Our condenser is a borosilicate 3.3 tube, 85 mm outside with a 2 mm wall, sloping upward at about 30 degrees. A wound cooling coil goes in through its open upper end. Your part closes that end for good.

The coil stands out of the tube by about 8 mm and is 75 mm across, so leave room for it. Two connections are needed:
- a GL14 neck for the vacuum hose, 25 degrees to the rear of the top, drawing only vapour that has passed the whole coil. Its screw cap covers 13 mm of neck, and fingers must get round it.
- a GL18 neck on the axis, for a screw cap that lets air in.

Inside, pressure falls to 10 mbar, so the air presses on the end with 0.1 x π x 42.5² = 570 N. Solvent vapour may touch only glass or PTFE. The condenser is rinsed with solvent and may be autoclaved at 121 °C. Plan for 3,000 a year.

The coil can only go in through an open end, so the closure is a separate piece that is fused on afterwards. That settles the material: the same borosilicate 3.3, which expands with the tube and leaves no joint for solvent to attack. Its rim repeats the tube's 85 mm and 2 mm wall.

A flat glass end would bend under 570 N of air. Here the side turns into the end with a 28 mm radius, and the rest slopes gently to the neck. The wall stays 2 mm thick up to the necks' threads.

The vacuum neck sits 23 mm beyond the seam, which puts its bore about 11 mm past the coil. Vapour has to travel along the whole coil first, and condensate runs down away from the port. The neck's rim stands 23.5 mm off the glass: 13 for the cap and about 10 for fingers. The GL18 neck has an 11 mm bore.

The round body is worked on the glass lathe and the side neck is set on with a hand torch, then the piece is annealed.

The part in build123d (millimetres):

```python
"""Condenser dome. Z is the tube's axis and points down into the tube, with the seam at z = -325; -X is the top and +Y the rear."""

from build123d import *

CUT = Mode.SUBTRACT
GLASS_WALL = 2
JACKET_D = 85
DOME_SEAM = -325
INLET_END = -412
GL14 = (14, 2.5)
GL_LONG = 13
DOME_OUT = [(JACKET_D / 2, DOME_SEAM), (JACKET_D / 2, -374, 28), (7.5, -380, 3), (7.5, INLET_END + GL_LONG + 2), (9, INLET_END + GL_LONG), (9, INLET_END)]
DOME_IN = [(JACKET_D / 2 - GLASS_WALL, DOME_SEAM), (JACKET_D / 2 - GLASS_WALL, -372.3, 26), (5.5, -378.3, 5), (5.5, INLET_END)]
PORT_BORE = 7.6
VACUUM_PORT = Rot(0, 0, -25) * Pos(-66, 0, -348) * Rot(0, -90, 0)


def outline(points):
    """A face through (x, y); (x, y, R) rounds that corner; (x, y, xm, ym) is reached by an arc through (xm, ym)."""
    edges = [Edge.make_three_point_arc(a[:2], b[2:4], b[:2]) if len(b) > 3 else Edge.make_line(a[:2], b[:2]) for a, b in zip(points, points[1:] + points[:1])]
    face = Face(Wire(edges))
    for p in points:
        if len(p) % 2:
            face = face.fillet_2d(p[-1], [face.vertices().sort_by_distance((*p[:2], 0))[0]])
    return face if face.normal_at().Z > 0 else -face


def revolved(profile, mode=Mode.ADD):
    add(Solid.revolve(Plane.XZ * outline(profile), 360, Axis.Z), mode=mode)


def turned(side, mode=Mode.ADD):
    """All that lies between a side profile (r, z) and the axis."""
    revolved([(0, side[0][1]), *side] + [(0, side[-1][1])] * (side[-1][0] > 0), mode)


def port(length):
    """Outside and bore of a GL14 neck, down from its rim."""
    return [(GL14[0] / 2, 0), (GL14[0] / 2, -GL_LONG), (5.8, -GL_LONG - 2), (5.8, -length)], [(PORT_BORE / 2, 0), (PORT_BORE / 2, -length)]


DOME_ARMS = [(VACUUM_PORT, *port(30))]


def necks(arms, mode=Mode.ADD):
    """Adds the side arms, or cuts their bores."""
    for at, side, bore in arms:
        with Locations(at):
            turned(bore if mode == CUT else side, mode)


with BuildPart() as dome:
    turned(DOME_OUT)
    necks(DOME_ARMS)
    turned(DOME_IN, CUT)
    necks(DOME_ARMS, CUT)

result = dome.part
```
